A wire feeder rides on the elbow of a welding robot, and this part joins the feeder's bracket to the casting. From the centre of the casting's two raised pads, four M8 threads point up at ±52 mm lengthwise and ±18 mm across; the bracket is an inverted channel, 76 mm wide inside with its roof 43 mm above the pads, and two M8 screws enter through each cheek, 20 mm up, at 31 mm forward and 16 mm back, where no spanner can reach inside. Feeder and bracket weigh about 5 kg with their centre 114 mm above the pads and see up to 30 m/s², a thin control lead must be tied down 28 mm forward and 6 mm left, and 1,500 are needed a year.

An upright channel fits inside the bracket and leaves its floor open to a hex key, so the foot is bolted down first and the loaded bracket is lowered over it. I bend it from 3.04 mm 5052 aluminium, which takes the 4 mm inside radius without cracking.

It is 75 mm wide, 132 mm long and 34 mm high, so it covers both pads and stays 9 mm below the bracket's roof. At 76 mm it would have no play in the bracket and the two could jam: each bent width easily strays by 0.3 mm, and paint on the four faces takes another 0.3 mm. Of the 1 mm of play, 0.1 mm is left at worst, and the cheek screws draw the gap shut. The floor has four 9 mm holes. Each leg has two 10.5 mm holes for self-clinching M8 nuts, since nobody can hold a loose nut inside.

Sideways, 5 kg at 30 m/s² gives 150 N, 94 mm above the cheek screws. Over 75 mm that is 188 N up on one leg. That leg also takes 75 N sideways, 20 mm up. With 19.5 mm of lever to the floor screws, the moment is 3,670 + 1,500 = 5,170 N mm, and across the screw holes the floor sees 5,170 / 176 = 29 MPa, so stiffness and thread support set the gauge, not strength. Two 4 mm holes, 8 mm apart, take the lead's cable tie.

The model, in CadQuery:

```python
"""Feeder foot. The origin is on the elbow's axis: the centre of the pads is at X -108, Y 0, Z 236. Forward is -X, left is -Y."""

import cadquery as cq

THICK = 3.04
BEND_RADIUS = 4
CLEAR = {3: 3.4, 4: 4.5, 5: 5.5, 6: 6.6, 8: 9, 10: 11, 12: 13.5, 16: 16.5}
FEEDER_PADS = 236
FOOT_HALF = 37.5  # half the bracket's inside width is 38, which leaves 0.5 of play on each side
FOOT_TOP = 270
CLINCH_HOLE = 10.5
TIE_HOLE = 4

FEEDER_FOOT_SCREWS = [(-160, -18), (-160, 18), (-56, -18), (-56, 18)]
CHEEK_SCREWS = [(-139, 256), (-92, 256)]
FOOT_TIE = (-136, -6)
FOOT_TIE_HOLES = [(FOOT_TIE[0], FOOT_TIE[1] + TIE_HOLE), (FOOT_TIE[0], FOOT_TIE[1] - TIE_HOLE)]

INSIDE, OUTSIDE = BEND_RADIUS, BEND_RADIUS + THICK
FOOT_SPAN = (-174, -42)


def bent_block(half, floor, top, span, radius):
    """A block along X with its two lower edges rounded."""
    return (
        cq.Workplane("XY", origin=((span[0] + span[1]) / 2, 0, floor))
        .box(span[1] - span[0], 2 * half, top - floor, centered=(True, True, False))
        .edges("|X and <Z")
        .fillet(radius)
    )


def channel(half, web, tips, span):
    """A bent channel along X, with the outside of its web and the tips of its legs at those heights."""
    outer = bent_block(half, web, tips, span, OUTSIDE)
    inner = bent_block(half - THICK, web + THICK, tips, span, INSIDE)
    return outer.cut(inner)


pads = cq.Workplane("XY", origin=(0, 0, FEEDER_PADS))
height = FOOT_TOP - FEEDER_PADS

foot = (
    channel(FOOT_HALF, FEEDER_PADS, FOOT_TOP, FOOT_SPAN)
    .cut(pads.pushPoints(FEEDER_FOOT_SCREWS).circle(CLEAR[8] / 2).extrude(height))
    .cut(pads.pushPoints(FOOT_TIE_HOLES).circle(TIE_HOLE / 2).extrude(height))
    .cut(cq.Workplane("XZ").pushPoints(CHEEK_SCREWS).circle(CLINCH_HOLE / 2).extrude(FOOT_HALF, both=True))
)

result = foot
```
